For the fast end of a servo gearbox we need the wheel that the motor's pinion drives. It turns at about 5,000 rpm and reverses constantly. Datum: the lower end face of the gear pair that it belongs to, heights up. The motor pinion is brass, with 9 teeth, module 0.3, 20° and a shift of +0.4; it stands 8.55 mm away and covers −0.2 to 1.2. The reduction is 48:9. This wheel must carry its torque, 46 mN m at stall, to a coaxial brass pinion whose end is 3.33 mm across, with 11 tooth lands, from 0 to 1.0 up. The next wheel turns at 1.3, screw heads lie at −0.2, and the case leaves a round room of 15.1 mm. Greased; 50,000 a year.

Forty-eight teeth at module 0.3, shifted by −0.4 to suit the pinion, make a wheel 14.76 mm across, which just fits the room. The tooth force is only 46 mN m / 7.2 mm = 6.4 N, so 1.0 mm of thickness is plenty, and it leaves 0.3 mm to the next wheel and 0.2 to the screw heads.

At this speed and with constant reversing, low inertia matters more than strength. Aluminium weighs a third of brass, and 7075-T6 keeps thin teeth strong and cuts cleanly.

The blank is a plain disc, turned from bar, reamed and hobbed. The bore is 3.3 mm H7, up to 0.03 mm tighter than the pinion's end, so a press joins them. The bore is countersunk at the side from which the pinion enters. There are no spokes or holes, since they would save little in a 1 mm disc.

CAD program (CadQuery, mm):

```python
"""First wheel."""

from math import acos, cos, degrees, radians, sin, tan
import cadquery as cq


class Mesh:
    def __init__(self, module, pinion, wheel, centres, shift, topping, backlash):
        self.module, self.pinion, self.wheel, self.centres = module, pinion, wheel, centres
        self.shift, self.topping, self.backlash = shift, topping, backlash


class Gear:
    def __init__(self, module, teeth, shift, topping, backlash):
        self.module, self.teeth = module, teeth
        self.shift, self.topping, self.backlash = shift, topping, backlash


PRESSURE_ANGLE = 20
MESH_1 = Mesh(0.3, 9, 48, 8.55, 0.4, 0, 0.025)


def involute(angle):
    return tan(angle) - angle


def wheel_of(mesh):
    """Its shift is what the centre distance leaves."""
    teeth, pressure = mesh.pinion + mesh.wheel, radians(PRESSURE_ANGLE)
    working = acos(mesh.module * teeth / 2 * cos(pressure) / mesh.centres)
    both = teeth * (involute(working) - involute(pressure)) / (2 * tan(pressure))
    return Gear(mesh.module, mesh.wheel, round(both - mesh.shift, 3), mesh.topping, mesh.backlash)


def tip_d(gear):
    return gear.module * (gear.teeth + 2 * (gear.shift + 1 - gear.topping))


def root_d(gear):
    return gear.module * (gear.teeth + 2 * (gear.shift - 1.25))


WHEEL_1_T = 1.0
EDGE = 0.1
WHEEL_1_BORE = 3.3


def polar(radius, angle):
    return radius * cos(radians(angle)), radius * sin(radians(angle))


def half_tooth(gear, radius):
    """Half the angle that an involute tooth takes up at this radius."""
    pressure = radians(PRESSURE_ANGLE)
    roll = acos(min(1, gear.module * gear.teeth / 2 * cos(pressure) / radius))
    at_pitch = (2 * gear.shift * tan(pressure) - gear.backlash / gear.module) / gear.teeth
    return 90 / gear.teeth + degrees(at_pitch + involute(pressure) - involute(roll))


def tooth_outline(gear):
    """All that the hob leaves of a gear; the first tooth points along +x."""
    module, teeth = gear.module, gear.teeth
    root, tip = root_d(gear) / 2, tip_d(gear) / 2 + module / 20
    start = module * teeth / 2 * cos(radians(PRESSURE_ANGLE))
    radii = [start + (tip - start) * (k / 4) ** 1.5 for k in range(5)]
    foot, land = half_tooth(gear, root), half_tooth(gear, tip)
    outline = cq.Workplane("XY").moveTo(*polar(root, -foot))
    for k in range(teeth):
        turn = 360 * k / teeth
        rising = [polar(r, turn - half_tooth(gear, r)) for r in radii]
        falling = [polar(r, turn + half_tooth(gear, r)) for r in reversed(radii)]
        outline = (
            outline.lineTo(*rising[0])
            .spline(rising[1:], includeCurrent=True)
            .lineTo(*polar(tip, turn + land))
            .spline(falling[1:], includeCurrent=True)
            .lineTo(*polar(root, turn + foot))
            .threePointArc(polar(root, turn + 180 / teeth), polar(root, turn + 360 / teeth - foot))
        )
    return outline.close()


gear = wheel_of(MESH_1)
thickness = WHEEL_1_T
bore = WHEEL_1_BORE

wheel = (
    cq.Workplane("XY")
    .circle(tip_d(gear) / 2)
    .extrude(thickness)
    .faces(">Z")
    .edges()
    .chamfer(EDGE)
    .faces(">Z")
    .workplane(origin=(0, 0, thickness))
    .cskHole(bore, bore + 2 * EDGE, 90)
    .intersect(tooth_outline(gear).extrude(thickness))
)

result = wheel
```
